An air cylinder's cushion is set by a small needle valve, and this part carries the needle's thread and keeps the needle from being screwed right out. It sits in a stepped hole in the cap. From the cap's face down, the hole has an M10x0.75 thread to 5.8 mm, then a 9.3 mm bore to a shoulder at 7 mm, where a 7 mm bore begins. The needle has an M5x0.5 thread that stands 5 mm above a 6.9 mm collar; it is turned with a 2 mm key from outside. Air at up to 15 bar pushes the needle outward with 58 N. The part must not stand above the cap's face. We need 40,000 a year.

A threaded ring does both jobs: the needle's M5 thread runs in it, and the 6.9 mm collar can't follow through. I turn it from C360 brass, which cuts fine threads cleanly on an automatic lathe, and plate it with nickel.

It is 6.8 mm long in a 7 mm hole, so it rests on the shoulder and ends 0.2 mm below the face. The lower 2.8 mm is a plain 9 mm nose. The cap's thread stops 1.2 mm short of the shoulder, and the nose passes that unthreaded length.

Inside, the M5x0.5 thread is 5.1 mm long. Above it the bore opens as a cone to 8.4 mm, so the key can reach the needle, whose top stands 5 mm up when fully open.

A slot 1.6 mm wide and 1 mm deep takes a screwdriver. The M10 thread must be set with thread locker: a needle opened hard against the ring turns it the way it unscrews, and the air could then blow both out. The 58 N load is small for either thread.

CAD program (OpenSCAD, mm):

```openscad
// Needle retainer. Carries the needle's thread; the needle's collar can't pass it.
// z = 0 is the nose end, on the shoulder 7 mm below the cap's face; +z points out of the cap.

$fn = 96;

EDGE = 0.5;
GLAND_D = 10;
NEEDLE_D = 5;
RETAINER_L = 6.8;
RETAINER_NOSE = 2.8;
NOSE_D = 9;
DISH_D = 8.4;
DISH_DEPTH = 1.7;
SLOT_W = 1.6;
SLOT_DEPTH = 1;
eps = 0.01;

// An outline of [diameter, z] revolved about z.
module revolved(outline) {
    rotate_extrude()
        polygon([for (p = outline) [p[0] / 2, p[1]]]);
}

module retainer() {
    difference() {
        revolved([
            [NEEDLE_D, 0],
            [NOSE_D, 0],
            [NOSE_D, RETAINER_NOSE],
            [GLAND_D, RETAINER_NOSE],
            [GLAND_D, RETAINER_L - EDGE],
            [GLAND_D - 2 * EDGE, RETAINER_L],
            [DISH_D, RETAINER_L],
            [NEEDLE_D, RETAINER_L - DISH_DEPTH]
        ]);

        // Driver slot across the top
        translate([-GLAND_D, -SLOT_W / 2, RETAINER_L - SLOT_DEPTH])
            cube([2 * GLAND_D, SLOT_W, SLOT_DEPTH + eps]);
    }
}

retainer();
```
